Rollers enter a one-piece bearing ring through a radial hole. This part shuts the hole and carries the roller track across it.

All sizes are from the ring's axis and the roller plane:
- Ring: 90 mm outside, 71 mm bore, hardened. Its rear face is 6.5 mm below the roller plane and gets covered by another part later.
- Hole: 9 mm, with an 11 mm seat whose floor is 44 mm from the axis.
- Rollers: 6 x 5.8 mm, crossed at 45 degrees on a 70 mm circle. One can push this part outwards with 0.71 kN.
- The track must run through without a step, even after the part has been out and back in.
- Nothing may stand outside the 90 mm diameter.
- It must come out again for service, with access only from outside and from the ring's faces.

We need 5,000 a year.

The part continues a roller track, so it is 100Cr6 hardened to 60 HRC like any bearing surface. It is turned, its V is roughed along the track's arc, and the final grinding is done with the plug pinned in its own ring, which removes any step.

The 8.98 mm body fits the hole with 0.02 mm of play, and a 10.8 mm head stops on the seat. The flat tail lies 44.65 mm from the axis. At the head's edge the ring's outside has curved in to 44.68 mm, so nothing protrudes.

A 3 mm pin, put in from the rear face, crosses the body. In double shear it takes 710/14.1 = 50 MPa. It lies 1.9 mm off the plug's axis, so the plug fits only one way round and returns to its ground position. On the other side an M3 thread takes a rod that pushes the plug home, turns it to meet the pin, and pulls it out.

The part in CadQuery (millimetres):

```python
"""Loading plug. It shuts the loading hole and carries the track across it; the origin is the middle of the roller circle."""

import math
import cadquery as cq

SCREW_D = 3
SCREW_PITCH = 0.5
DRILL_POINT = 140
MOUTH = 0.2  # chamfer of holes and fine edges
LEAD_IN = 0.3  # chamfer of the nose
PILOT_PLAY = 0.02  # of the plug in its hole, on the diameter
OUTSIDE_D = 90
OUTER_CIRCLE = 84
RING_GAP = 1
TRACK_D = 70
ROLLER_D = 6
RELIEF_W, RELIEF_REACH = 1, 4.3  # groove in the root of each V
OUTER_BORE = TRACK_D + RING_GAP
PLUG_D = 9
PLUG_HEAD_D = 10.8
PLUG_SINK = 0.35
PLUG_SEAT_DEPTH = 1
PLUG_OFFSET = 1.9  # the pin lies to one side of the plug's axis and the puller thread to the other, so it fits one way round only
PULLER_DEPTH, PULLER_CORE_DEPTH = 3.2, 4  # M3
PIN_D = 3


def track(z):
    """The ring that the rollers sweep, with the relief at the root of both Vs."""
    return (
        cq.Workplane("XZ")
        .moveTo(TRACK_D / 2, z)
        .polygon(4, ROLLER_D * math.sqrt(2))
        .revolve(360, (0, 0), (0, 1))
        .moveTo(TRACK_D / 2, z)
        .rect(2 * RELIEF_REACH, RELIEF_W)
        .revolve(360, (0, 0), (0, 1))
    )


def blind_hole(d, depth, core_d, core_depth, mouth=MOUTH, point_angle=DRILL_POINT):
    """A tapped or fitted hole that enters at z = 0 and runs toward -z, with its chamfer and the drill's point."""
    point = core_d / 2 * math.tan(math.radians(90 - point_angle / 2))
    return (
        cq.Workplane("XZ")
        .polyline([(0, 0), (0, -core_depth - point), (core_d / 2, -core_depth), (core_d / 2, -depth), (d / 2, -depth),
                   (d / 2, -mouth), (d / 2 + mouth, 0)])
        .close()
        .revolve(360, (0, 0), (0, 1))
    )


# It is pinned into its own ring and ground with it, so that the track runs through without a step.
nose, seat, tail, body = OUTER_BORE / 2, OUTSIDE_D / 2 - PLUG_SEAT_DEPTH, OUTSIDE_D / 2 - PLUG_SINK, (PLUG_D - PILOT_PLAY) / 2
plug = (
    cq.Workplane("XY")
    .polyline([(nose, 0), (tail, 0), (tail, PLUG_HEAD_D / 2), (seat, PLUG_HEAD_D / 2), (seat, body),
               (nose + LEAD_IN, body), (nose, body - LEAD_IN)])
    .close()
    .revolve(360, (0, 0), (1, 0))
    .cut(track(0))
)
pin_hole = cq.Workplane("XY").moveTo(OUTER_CIRCLE / 2, PLUG_OFFSET).circle(PIN_D / 2).extrude(PLUG_HEAD_D, both=True)
plug = plug.cut(pin_hole)

# A rod screwed in here pushes the plug home, turns it to meet the pin, and draws it out.
puller_hole = (
    blind_hole(SCREW_D, PULLER_DEPTH, SCREW_D - SCREW_PITCH, PULLER_CORE_DEPTH)
    .rotate((0, 0, 0), (0, 1, 0), 90)
    .translate((tail, -PLUG_OFFSET, 0))
)
result = plug.cut(puller_hole)
```
